A small gearmotor drives a filter drum and has to hang beside it from two posts. Datum: the drum's axis, and the plane of the posts' ends, with z towards the posts.
- Posts at (±16.5, −37), with M3 threads; the screws come from below.
- The motor's axis is at (0, −39.6), below the plane. Its face has a boss 6.9 mm across and 1.6 mm high, and M2 threads 6.5 mm to each side along x.
- The motor's pinion starts at z = 2.5 and the drum's gear at z = 3. M2 screw heads are 2 mm high.
- Below the gear the drum's radius is 30 mm; a lead lining begins at 48.1 mm radius.
- Tooth force: 25 N along x, at z = 6.
- 100 a year, in a closed housing.

Between drum and lining there are 18 mm, so the plate is a curved strip 16.6 mm wide. Its edges run at 31.2 and 47.8 mm radius and clear both neighbours. The ends are rounded about the posts.

It is laser-cut from 2 mm stainless sheet, with no bend. That thickness takes the motor's 1.6 mm boss without letting it stand out. The M2 heads end at z = 2, half a millimetre under the pinion.

The tooth force acts 7 mm from the plate's middle and bends it with 0.18 N m. Beside the 7 mm boss hole 9.6 mm of width remain, or 6.4 mm³, so the stress stays under 30 MPa. The boss hole has only 0.1 mm of play. The post holes are 3.4 mm, which leaves 0.4 mm to set the gears' mesh before the screws are tightened. Motor screw holes are 2.2 mm.

The model, in OpenSCAD:

```openscad
// Motor plate. Here z = 0 is its lower face, on the motor; the posts' ends, the brief's z = 0, are at z = 2.

$fn = 96;
eps = 0.01;

MODULE = 0.6;
DRUM_TEETH = 110;
PINION_TEETH = 22;
MOTOR_R = MODULE * (DRUM_TEETH + PINION_TEETH) / 2;
MOTOR_PLATE_T = 2;
MOTOR_POSTS = [[-16.5, -37], [16.5, -37]];
MOTOR_SCREW_X = 6.5;

function polar(r, angle) = r * [cos(angle), sin(angle)];

// Points of an arc, without its first point, so that arcs join end to end.
function arc(r, from, to, centre = [0, 0], steps = $fn / 2) =
    [for (i = [1:steps]) centre + polar(r, from + (to - from) * i / steps)];

// A slot of the given width, bent along an arc about the origin.
module slot_arc(r, from, to, width) {
    polygon(concat(
        arc(r + width / 2, from, to),
        arc(width / 2, to, to + 180, polar(r, to)),
        arc(r - width / 2, to, from),
        arc(width / 2, from - 180, from, polar(r, from))
    ));
}

module hole(r) {
    translate([0, 0, -eps])
        cylinder(r = r, h = MOTOR_PLATE_T + 2 * eps);
}

module plate() {
    difference() {
        linear_extrude(height = MOTOR_PLATE_T)
            slot_arc(MOTOR_R - 0.1, 246, 294, 16.6);
        translate([0, -MOTOR_R, 0]) {
            hole(3.5);
            for (x = [-MOTOR_SCREW_X, MOTOR_SCREW_X])
                translate([x, 0, 0])
                    hole(1.1);
        }
        for (p = MOTOR_POSTS)
            translate(p)
                hole(1.7);
    }
}

plate();
```
